- 10,000 a year: small guide arms that keep a gripper's fingers parallel.
- Datum: the palm pivot's axis; the finger pivot is parallel to it, 32 mm away.
- At each end an M3 screw passes through and clamps the link against a brass bush. The bush's end is 5 or 7 mm across, and the head or nut about 5.5 mm.
- Motion: swings about 60 degrees, slowly.
- Load: 25 N, pull or push along the link.
- Room: a neighbouring arm runs parallel, its edge 4.6 mm from this link's centre line at the closest. On the other side, a second link's pivot is 10.4 mm from this one's.
- Used dry, indoors, and handled by pupils.

The link is clamped to its bushes and doesn't turn on them, so it needs no bearing holes, only clearance for M3. That allows plain laser cutting from 3 mm 5052, with no drilling afterwards.

Two 3.2 mm holes lie 32 mm apart in eyes of 7.6 mm. The eyes cover the 7 mm bush shoulder fully. Their 3.8 mm radius stays 0.8 mm clear of the neighbouring arm, and two eyes side by side leave 2.8 mm between them.

The bar between the eyes is 3.6 mm wide. Its section of 10.8 mm² carries 25 N with 2.3 N/mm². Fillets of 1.5 mm blend it into the eyes. Both ends are alike, so pupils can't fit the link the wrong way round.

CAD program (build123d, mm):

```python
"""Link."""

from build123d import *

plate_t = 3
crank_l = 32
link_w, link_eye_d = 3.6, 7.6

with BuildPart() as link:
    with BuildSketch() as outline:
        Rectangle(crank_l, link_w, align=(Align.MIN, Align.CENTER))
        with Locations((0, 0), (crank_l, 0)):
            Circle(link_eye_d / 2)
        fillet(outline.vertices().filter_by_position(Axis.X, 1, crank_l - 1).filter_by(lambda v: abs(v.Y) > 1), 1.5)
        with Locations((0, 0), (crank_l, 0)):
            Circle(3.2 / 2, mode=Mode.SUBTRACT)
    extrude(amount=plate_t)

result = link.part
```
